- Needed: 6,000 a year, one for each end of a motor's armature core.
- Job: keep the copper end turns off the core's end face and tooth edges.
- Datum: shaft axis.
- Shaft seat: 28.04 mm diameter.
- Core face: 21 slots between parallel teeth 3 mm wide. Each slot has a round bottom of radius 1.66, centred 21.2 mm from the axis, and runs out to radius 38.8.
- Slot liners of 0.25 mm film stand 3 mm out of every slot and must pass through.
- Copper reaches radius 37.8.
- Round the shaft a steel collar, 32 mm across at one end of the core and 35 at the other, presses this piece on the core.
- While winding, 1.18 mm wire is pulled tight over the edges; afterwards everything is soaked in resin.
- 170 V to the core; up to about 140 °C at 2,000 rpm.

The insulator has to cover the steel wherever wire crosses it and leave every slot open. So it repeats the core's pattern: a hub with 21 fingers, each 3 mm wide like the tooth behind it.

It is cut from PET sheet on a steel-rule die, in a class F grade for the 140 °C. The flat shape needs no other step.

The sheet is 1 mm thick, four times the liner, because the wire bends over its edges under tension. The outside is 75.6 mm, exactly where the copper ends. The slots run past that edge, so liners slide through without a closed rim in their way. The bore is 28.3 mm, an easy fit over the shaft; the core, not this piece, needs the press fit.

CAD program (OpenSCAD, mm):

```openscad
// End insulator.

$fn = 360;

SLOTS = 21;
TOOTH_W = 3;
SLOT_ROOT_R = 21.2;
SLOT_TOP = 38.8;
WEDGE_T = 1;
INSULATOR_T = 1;
COIL_R = SLOT_TOP - WEDGE_T;
CORE_SEAT_D = 28;
SLOT_ANGLE = 180 / SLOTS;  // between a slot's middle and its flank

eps = 0.01;

// The radius of a slot's round bottom about its centre, root.
function slot_bottom(root) = root * sin(SLOT_ANGLE) - TOOTH_W / 2;

// A slot along +x between parallel teeth.
module slot_outline(top, root = SLOT_ROOT_R) {
    r = slot_bottom(root);
    x = root - r * sin(SLOT_ANGLE);
    y = r * cos(SLOT_ANGLE);
    wide = y + (top - x) * tan(SLOT_ANGLE);
    steps = 48;
    sweep = 180 - 2 * SLOT_ANGLE;
    polygon(concat(
        [for (i = [0:steps])
            let (a = 90 + SLOT_ANGLE + sweep * i / steps)
            [root + r * cos(a), r * sin(a)]],
        [[top, -wide], [top, wide]]
    ));
}

module all_slots() {
    for (i = [0:SLOTS - 1])
        rotate(i * 360 / SLOTS)
            children();
}

bore = CORE_SEAT_D + 0.3;
outside = 2 * COIL_R;
thickness = INSULATOR_T;

linear_extrude(thickness)
    difference() {
        circle(d = outside);
        circle(d = bore);
        all_slots() slot_outline(SLOT_TOP);
    }
```
